- Connects a wire to the silvered face of a piezo ring in an ultrasonic transducer.
- Clamped with 25 kN between flat faces 38 mm across. The rings have a 15 mm bore.
- An insulating sleeve, 14.5 mm across, passes through the middle round a bolt at earth potential.
- Carries 0.45 A at about 310 V. The next metal of the other polarity is 5 mm away along the axis.
- An AWG24 wire is soldered on outside the rings.
- The transducer turns as it is screwed in. A pipe's surface is 35 mm from its axis, and nothing may touch it.
- Vibrates at 40 kHz.
- 112,000 a year.

At 112,000 a year, a flat shape from thin strip belongs in a press tool. Brass conducts well, stamps cleanly and takes solder; tinning makes soldering quicker.

The disc copies the rings, 38 mm outside and 15 mm inside. The clamp force then spreads over the full 957 mm² at 26 MPa, and no ceramic is left without support. The thickness is 0.3 mm, so it adds little to the stack but the tag can still be handled.

The tag is 6.5 mm wide and reaches 10 mm beyond the disc, to a 29 mm radius. That clears the pipe by 6 mm at any angle. A 2.5 mm hole holds the wire for soldering and leaves 2 mm of brass on each side. That section, 4 × 0.3 = 1.2 mm², carries under 0.4 A/mm². The tag stays flat, so there is no bend to crack under vibration.

The part in OpenSCAD (millimetres):

```openscad
// Electrode.

$fn = 96;

RING_D = 38;
RING_BORE = 15;
FOIL_T = 0.3;
TAG_L = 10;
TAG_W = 6.5;
TAG_HOLE = 2.5;
TAG_X = RING_D / 2 + TAG_L - TAG_W / 2;

module electrode() {
    linear_extrude(height = FOIL_T)
        difference() {
            union() {
                circle(d = RING_D);
                hull() {
                    circle(d = TAG_W);
                    translate([TAG_X, 0]) circle(d = TAG_W);
                }
            }
            circle(d = RING_BORE);
            translate([TAG_X, 0]) circle(d = TAG_HOLE);
        }
}

electrode();
```
